This is the endless track for one side of a toy tank chassis; we build 40,000 a year.

It runs round three wheels whose centres are fixed, at (0, 0), (170, 0) and (37.5, -13) mm. Nothing adjusts the tension. The wheels carry it on studs whose tips lie at a radius of 19.2 mm. Across the track, from its middle, the rows of studs stand at -6.4, -3.2, 0 and 3.2 mm. They are 1.5 mm high and up to 1.5 mm wide, on a tread that spans -7.5 to 7.5 mm.

The first wheel drives, with up to 1.9 N when stalled. The track should pull with only about 1 N when fitted, since the motor is weak, and must bend easily round the wheels. It needs grip on floors and book edges. A child stretches it on by hand.

With fixed centres the track must supply its own tension, so I make it one elastic loop of natural rubber, 60 Shore A. Round the studs the path is 463 mm. The free loop is 453 mm inside, which gives a stretch of about 2% and an estimated pull of 0.9 N, to be tested.

A plain band would pull much harder for the same stretch. So 46 stiff pads, 24 mm wide, are joined by narrow links that stretch and bend more easily. The links arch on their inner face only. Their outer face is flat, so they are solid, 1.7 and 2.2 mm thick in the middle. Their centre lies about 1 mm inside that of the pads, so the pull also bends them and draws the arches outward. The four have a section of 13 mm² over each gap of 3.4 mm. At 3.6 MPa, and with some give in the pads, stretch alone would take about 2 N for each pitch's 0.23 mm. The bending, and the spread of the pull from narrow links into wide pads, roughly halve that. The inner links, at 4.8 mm from the middle, pass beside the studs. They arch inward by 0.9 mm, less than the studs' height. The outer ones, at 10 mm, run clear of the tread and arch by 1.4 mm.

The pads are 2 mm thick in the middle and 1.2 mm at the edges, so the mould halves draw off along them. The loop is moulded in the wedge shape in which it runs.

The model, in build123d:

```python
"""Track. z runs across it."""

import math
from build123d import *

WHEELBASE = 170
ROAD_X, ROAD_DROP = 37.5, 13
STUD_R = 18.9  # as moulded; the tyre is stretched onto its hub, which brings the studs' tips to 19.2
TRACK_W = 24
TRACK_BITE = 1.4  # its free loop lies so far inside the studs' tips as moulded, and 1.7 inside them as fitted
TREAD_R = STUD_R - TRACK_BITE
PADS, PAD_L, PAD_TOP, PAD_T, PAD_EDGE_T = 46, 6.4, 4.8, 2, 1.2
PAD_START = 3.5  # first pad of the upper run, from the drive axle
SEAM_PADS = (0, 12)
DIMPLE_D, DIMPLE_Y = 1.5, 5.5
LINK_L, LINK_T, LINK_W = 8.4, 0.8, 1.7
LINK_ROWS = ((4.8, 0.9), (10, 1.4))  # place across, and height of the arch on the inner face
AXLES = {"drive": (0, 0), "road": (ROAD_X, -ROAD_DROP), "idler": (WHEELBASE, 0)}


def track_runs():
    """The three straight runs: the axle that each leaves, its heading and length, and the wrap round the next wheel."""
    centres = [Vector(*AXLES[name]) for name in ("drive", "idler", "road")]
    ways = [b - a for a, b in zip(centres, centres[1:] + centres[:1])]
    headings = [math.atan2(w.Y, w.X) for w in ways]
    return [(c, h, w.length, (h - after) % math.tau) for c, h, w, after in zip(centres, headings, ways, headings[1:] + headings[:1])]


TRACK_PATH = sum(length for _, _, length, _ in track_runs()) + math.tau * TREAD_R


def on_track(pads):
    """The place so many pads along the free track's inner face: x ahead, y outward, z across."""
    s = (PAD_START + pads * TRACK_PATH / PADS) % TRACK_PATH
    for centre, heading, length, wrap in track_runs():
        run = Pos(centre) * Rot(0, 0, math.degrees(heading))
        if s <= length:
            return run * Pos(s, TREAD_R)
        if s <= length + wrap * TREAD_R:
            return run * Pos(length, 0) * Rot(0, 0, -math.degrees((s - length) / TREAD_R)) * Pos(0, TREAD_R)
        s -= length + wrap * TREAD_R


def track_pad(seam=False):
    with BuildPart() as pad:
        with BuildSketch():
            Polygon((-PAD_L / 2, 0), (PAD_L / 2, 0), (PAD_L / 2, LINK_T + 0.1), (PAD_TOP / 2, PAD_T + 0.1), (-PAD_TOP / 2, PAD_T + 0.1), (-PAD_L / 2, LINK_T + 0.1), align=None)
        extrude(amount=TRACK_W / 2, both=True)
        with BuildSketch(Plane.ZY):  # crown
            with BuildLine():
                ThreePointArc((-TRACK_W / 2, PAD_EDGE_T), (0, PAD_T), (TRACK_W / 2, PAD_EDGE_T))
                Polyline((TRACK_W / 2, PAD_EDGE_T), (TRACK_W / 2, 3), (-TRACK_W / 2, 3), (-TRACK_W / 2, PAD_EDGE_T))
            make_face()
        extrude(amount=PAD_L, both=True, mode=Mode.SUBTRACT)
        if seam:
            with Locations((0, PAD_T, 0)):
                Box(1, 1.2, TRACK_W, mode=Mode.SUBTRACT)
        else:
            with Locations([Location((0, PAD_T, z), (90, 0, 0)) for z in (-DIMPLE_Y, DIMPLE_Y)]):
                Cylinder(DIMPLE_D / 2, 1, mode=Mode.SUBTRACT)
    return pad.part


def track_link(arch):
    with BuildPart() as link:
        with BuildSketch():
            with BuildLine():
                ThreePointArc((-LINK_L / 2, 0.1), (0, -arch), (LINK_L / 2, 0.1))
                Polyline((LINK_L / 2, 0.1), (LINK_L / 4, LINK_T), (-LINK_L / 4, LINK_T), (-LINK_L / 2, 0.1))
            make_face()
        extrude(amount=LINK_W / 2, both=True)
    return link.part


# Moulded in the shape that it runs in, and not as a round ring
pads = {seam: track_pad(seam) for seam in (False, True)}
links = [(z, track_link(arch)) for z, arch in LINK_ROWS]
with BuildPart() as track:
    add([on_track(k) * pads[k in SEAM_PADS] for k in range(PADS)]
        + [on_track(k + 0.5) * Pos(0, 0, side * z) * link for k in range(PADS) for z, link in links for side in (-1, 1)])

result = track.part
```
